Hold down a battery that rides on a tracked robot over rough ground. The battery is 160 mm wide across the robot, 170 long and 90 high, and weighs 3.4 kg; bumps may lift it with 3 g, or 100 N.

It stands on a flat tray. Measured from the middle of the battery's foot, M5 bolts pass through that tray at 100 mm to the left and right. Two covered terminals stick up from the battery's top, 67 mm in front of its middle and 55 to either side; stay well clear of them. A rubber pad, 140 x 36 and 3 thick, goes on top and should be squeezed to 2.5. The battery is changed with a hand tool. Quantity: 20 a year.

A bent sheet strap over the middle leaves the terminals free: it is 40 mm wide, so its edge stays 47 mm behind their centres. I cut it from 2 mm 5052 and bend it four times at an inside radius of 2 mm, with no tooling.

Inside, it measures 161 mm across, 0.5 clear of the battery on each side. Its underside stands 92.5 mm above the tray, which squeezes the pad to 2.5 when the feet land. The feet run out to 112 mm, with 5.5 mm holes at ±100.

If the 100 N spreads along the top, the span of 163 mm sees 100 x 0.163 / 8 = 2 Nm, or 76 MPa in a 40 x 2 section. The alloy yields at well over twice that. Tumbling takes the sharp edges off.

CAD program (build123d, mm):

```python
"""Battery strap."""

from build123d import *

BOTH = (1, -1)
THIN = 2
CLEAR = {3: 3.4, 4: 4.5, 5: 5.5}
BATTERY = (160, 170, 90)
STRAP_WIDE = 40
STRAP_FOOT = 112
STRAP_SCREW = 100
PAD_SET = 2.5


def mirrored(half):
    return half + [(-u, v) for u, v in half[::-1]]


def drilled(d, points, start, end):
    """Plain holes along z, to be subtracted."""
    return [Solid.make_cylinder(d / 2, abs(end - start), Plane((*p, min(start, end)))) for p in points]


def folded(points, thick, plane):
    """The edge of a bent sheet about its middle line, bent at a radius of one thickness."""
    with BuildSketch(plane) as edge:
        with BuildLine():
            FilletPolyline(*points, radius=1.5 * thick)
        trace(line_width=thick)
    return edge.sketch


STRAP_X = BATTERY[0] / 2 + 0.5 + THIN / 2
STRAP_LINE = mirrored([(STRAP_FOOT, THIN / 2), (STRAP_X, THIN / 2), (STRAP_X, BATTERY[2] + PAD_SET + THIN / 2)])

with BuildPart() as part:
    extrude(folded(STRAP_LINE, THIN, Plane.XZ), STRAP_WIDE / 2, both=True)
    add(drilled(CLEAR[5], [(s * STRAP_SCREW, 0) for s in BOTH], 0, THIN), mode=Mode.SUBTRACT)

result = part.part
```
